Fuse holders, relays and terminals of a control panel, 1.1 kg together, clip onto a hat rail to IEC 60715, TH 35-7.5. It lies in a steel tray 2 mm thick. Along the tray, from its middle, the floor is free from −240 mm to a cable duct at 215 mm, and the devices take up −147 to 213 mm. The tray has 4.1 mm holes for rivets at −230, 0 and 205 mm. Each year 600 are fitted, indoors behind a sealed door.

The standard fixes the section: 35 mm wide, 7.5 mm high, 1 mm thick, with a 27 mm trough. What remains is length, holes and how to make it.

DC01 sheet is slotted by laser, folded to the hat and zinc plated. This is sheet-metal work, and the rail can have exactly the length that the tray allows. It is 453 mm long and lies from −239 to 214 mm, so it carries the last device and stops 1 mm before the duct. The devices leave about 90 mm free on the left for additions.

Eighteen slots of 15 x 5.3 mm follow each other at 25 mm. Their length takes up the difference between that pitch and the tray's three rivet holes. The outer two rivets sit near the ends of their slots, still clear of the metal.

The model, in CadQuery:

```python
"""Rail. The origin is on its underside, in the middle of its length, which lies 12.5 mm left of the tray's middle."""

import cadquery as cq

RAIL_W, RAIL_H, RAIL_TROUGH, RAIL_T, RAIL_SLOT, RAIL_PITCH = 35, 7.5, 27, 1, (15, 5.3), 25  # IEC 60715 TH 35-7.5
RAIL_L = 453
RAIL_SLOTS = 18
BEND = 0.8  # inside radius of the bends

mid = RAIL_T / 2

# right half of the section, from the trough's underside round the flange to its floor
side = [
    (RAIL_TROUGH / 2, 0),
    (RAIL_TROUGH / 2, RAIL_H - RAIL_T),
    (RAIL_W / 2, RAIL_H - RAIL_T),
    (RAIL_W / 2, RAIL_H),
    (RAIL_TROUGH / 2 - RAIL_T, RAIL_H),
    (RAIL_TROUGH / 2 - RAIL_T, RAIL_T),
]
rail = (
    cq.Workplane("YZ")
    .polyline(side + [(-y, z) for y, z in reversed(side)])
    .close()
    .extrude(RAIL_L / 2, both=True)
)

# inside of the bends
rail = (
    rail.edges("|X")
    .filter(lambda e: abs(e.Center().y) < RAIL_W / 2 - mid and mid < e.Center().z < RAIL_H - mid)
    .fillet(BEND)
)
# outside of the bends
rail = (
    rail.edges("|X and (<Z or >Z)")
    .filter(lambda e: abs(e.Center().y) < RAIL_W / 2 - mid)
    .fillet(BEND + RAIL_T)
)

slots = (
    cq.Workplane("XY")
    .rarray(RAIL_PITCH, 1, RAIL_SLOTS, 1)
    .slot2D(*RAIL_SLOT)
    .extrude(RAIL_T)
)

result = rail.cut(slots)
```
